Two live charging strips sit on the rear of an outdoor robot, and a dock's sprung contacts press on them. You design the plate that holds them and insulates them from the metal shell.

Datum: the plate's middle, which is the middle of the shell's window. The strips are brass, 112 long, 8 wide and 5 mm thick, with round ends. They lie level, 35 mm apart, and must stand 1 mm proud of the plate. Each is held from behind by two M3 screws, 96 mm apart, with 5.7 mm heads. A lead is soldered to each strip's back, 24 mm right of the middle on the upper strip and 24 mm left on the lower.

The shell is 2 mm aluminium. Its window is 110 × 50, and it has M3 nuts at 132 × 30. Up to 150 × 70 is free on its face.

Nominally 48 V, rain, and contacts that rub at every docking. One per robot, 60 robots a year.

Insulation in the wet settles the material. Acetal takes up hardly any water, cuts cleanly and bears rubbing. I mill the plate from sheet of its finished thickness, 6 mm, so only one side needs work.

Two pockets, 4 mm deep, hold the 5 mm strips 1 mm proud. They are 0.3 mm larger than the strips, so the pocket and not the screws takes the push along the face. Under each strip 2 mm of acetal remain for the M3 screws to pull against.

The plate measures 146 × 64 mm and laps the window all round. The strips' screws lie inside the window, and their heads keep at least 4 mm of air to the shell's edge. Holes of 6 mm pass the two leads.

The plate's own four screws sit outside the strips' ends, at 132 × 30. They are countersunk, so that the dock's contacts cannot catch on their heads.

CAD program (FreeCAD, mm):

```python
"""Strip carrier."""

import FreeCAD as App
import Part
from FreeCAD import Vector

CLEAR = {3: 3.4, 4: 4.5, 5: 5.5, 6: 6.6, 8: 9}  # clearance holes, ISO 273 medium
SUNK_HEAD = 2.24  # head of an ISO 10642 screw, in diameters
PANEL_PLAY = 0.3  # by which each pocket is longer and wider than its strip
CHARGE_W = 146
CHARGE_H = 64
CHARGE_T = 6
CHARGE_R = 5
CHARGE_SCREWS = (132, 30)
STRIP_LEAD_X, STRIP_LEAD_D = 24, 6  # each lead is soldered to the back of its strip
STRIP_L = 112
STRIP_W = 8
STRIP_PITCH = 35
STRIP_SUNK = 4
STRIP_SCREWS = 96


def grid(dx, dy, x=0, y=0):
    """The corners of a rectangle about x, y."""
    return [(x + i * dx / 2, y + j * dy / 2) for i in (1, -1) for j in (-1, 1)]


def holes(points, d):
    """Round holes through the plate."""
    return [Part.makeCylinder(d / 2, CHARGE_T, Vector(x, y, 0)) for x, y in points]


def slot(length, width, y, z, depth):
    """A slot along x, centred on x = 0, from z up."""
    r = width / 2
    a = length / 2 - r
    wire = Part.Wire([
        Part.LineSegment(Vector(-a, y - r, z), Vector(a, y - r, z)).toShape(),
        Part.Arc(Vector(a, y - r, z), Vector(a + r, y, z), Vector(a, y + r, z)).toShape(),
        Part.LineSegment(Vector(a, y + r, z), Vector(-a, y + r, z)).toShape(),
        Part.Arc(Vector(-a, y + r, z), Vector(-a - r, y, z), Vector(-a, y - r, z)).toShape(),
    ])
    return Part.Face(wire).extrude(Vector(0, 0, depth))


STRIP_LEADS = [(s * STRIP_LEAD_X, s * STRIP_PITCH / 2) for s in (1, -1)]

carrier = Part.makeBox(CHARGE_W, CHARGE_H, CHARGE_T, Vector(-CHARGE_W / 2, -CHARGE_H / 2, 0))
corners = [e for e in carrier.Edges if e.BoundBox.ZLength > CHARGE_T / 2]
carrier = carrier.makeFillet(CHARGE_R, corners)

carrier = carrier.cut(holes(grid(STRIP_SCREWS, STRIP_PITCH), CLEAR[3]))
carrier = carrier.cut(holes(STRIP_LEADS, STRIP_LEAD_D))

for s in (1, -1):
    carrier = carrier.cut(slot(STRIP_L + PANEL_PLAY, STRIP_W + PANEL_PLAY,
                               s * STRIP_PITCH / 2, CHARGE_T - STRIP_SUNK, STRIP_SUNK))

carrier = carrier.cut(holes(grid(*CHARGE_SCREWS), CLEAR[3]))
hole_r = CLEAR[3] / 2
head_r = 3 * SUNK_HEAD / 2
sink = head_r - hole_r  # 90 degree countersink
carrier = carrier.cut([Part.makeCone(hole_r, head_r, sink, Vector(x, y, CHARGE_T - sink))
                       for x, y in grid(*CHARGE_SCREWS)])

result = carrier.removeSplitter()
Part.show(result)
```
